Two swivel castors at the tail of a 32 kg robot need a carrier. Datum: robot's centre line (x) and pan axis (y, rear positive).

Castors: threaded stems M10 × 1.5, 15 mm long, at (±51, 170), pointing up, with their seats 70 mm above the floor. Each wheel trails its stem by 22 mm.
Above: two 16 mm columns at (±85, 146), up to the deck, with M6 threads in their ends.
Below: two 16 mm columns at (±110, 148), down to the floor plate, also with M6 threads.

If the robot is tipped back, one castor may take 310 N. Stems must not work loose, and a worn castor is changed from below. The wheel drives swing just ahead and the tyres run at each side: keep within x ±132 and y 130 to 210. One per robot, 1,000 a year.

The castor stems decide the thickness. Screwed straight into an 8 mm plate they get about five turns of thread, and the remaining 7 mm of stem stands free on top. A 4 mm sheet would hold under three turns.

Medium-strength thread locker in those 8 mm keeps the stems from working loose. A lock nut on top would hold them too, but it can't be reached from below: a spanner would get to it only from behind, above the plate, with the robot's rear cover off. Without a nut, a worn castor screws out from below, with pump pliers on its round head. The thread is then cleaned, and the new stem goes in with fresh locker.

The piece is flat, so it is laser-cut from 5052 aluminium, and the two M10 holes are then tapped. The columns get four 6.6 mm clearance holes.

Bending is mild. The stem is 34 mm inboard of the upper column, and a wheel that trails inward takes its 310 N another 22 mm further in, so the moment is at most 17.4 N·m. The section through that column's hole is about 36 mm wide net and 8 thick, which gives 45 MPa.

The outline is 240 mm by 55 mm. It starts at y = 135, behind the drives, and its rear corners are cut off at a slant between the outer columns and the castors, where nothing is fixed.

CAD program (build123d, mm):

```python
"""Rear castor plate."""

import math
from build123d import *

CASTOR_PLATE_T = 8
REAR_CASTOR = (51, 170)
REAR_FEET = [(110, 148), (-110, 148)]
REAR_HANGERS = [(85, 146)]


def rounded(point, back, on, radius):
    """The start, middle and end of the arc that rounds a corner between two directions."""
    half = math.acos(back.dot(on)) / 2
    return point + back * (radius / math.tan(half)), point + (back + on).normalized() * (radius / math.sin(half) - radius), point + on * (radius / math.tan(half))


def outline(corners):
    """A closed wire through (point, radius) corners."""
    bends = []
    for k, (point, radius) in enumerate(corners):
        back, on = (corners[k - 1][0] - point).normalized(), (corners[(k + 1) % len(corners)][0] - point).normalized()
        bends.append(rounded(point, back, on, radius) if radius else (point, point, point))
    edges = []
    for k, (first, middle, last) in enumerate(bends):
        if corners[k][1]:
            edges.append(Edge.make_three_point_arc(first, middle, last))
        if (bends[(k + 1) % len(bends)][0] - last).length > 1e-6:
            edges.append(Edge.make_line(last, bends[(k + 1) % len(bends)][0]))
    return Wire(edges)


def mirrored(points):
    """An outline that is symmetric about its first axis' zero, from its right half."""
    return [*points, *[(-p[0], *p[1:]) for p in points[::-1]]]


def both(points):
    """Places on both sides of the middle."""
    return [(side * p[0], *p[1:]) for p in points for side in (1, -1)]


UP = (0, 0, 1)
CLEAR = {3: 3.4, 3.5: 3.8, 4: 4.5, 5: 5.5, 6: 6.6}


def plate(corners, thickness, *patterns):
    """A flat piece with patterns (diameter, places) of holes."""
    with BuildPart() as part:
        with BuildSketch():
            add(Face(outline([(Vector(*p[:2]), p[2] if len(p) > 2 else 0) for p in corners])))
            for d, places in patterns:
                with Locations(*places):
                    Circle(d / 2, mode=Mode.SUBTRACT)
        extrude(amount=thickness, dir=UP)
    return part.part


CASTOR_STEM = (10, 15)  # thread, length; held by medium-strength thread locker, without a nut

x, y = REAR_CASTOR

result = plate(mirrored([(120, 135, 6), (120, 156, 8), (x + 14, y + 20, 18)]), CASTOR_PLATE_T, (CASTOR_STEM[0], both([REAR_CASTOR])), (CLEAR[6], REAR_FEET + both(REAR_HANGERS)))
```
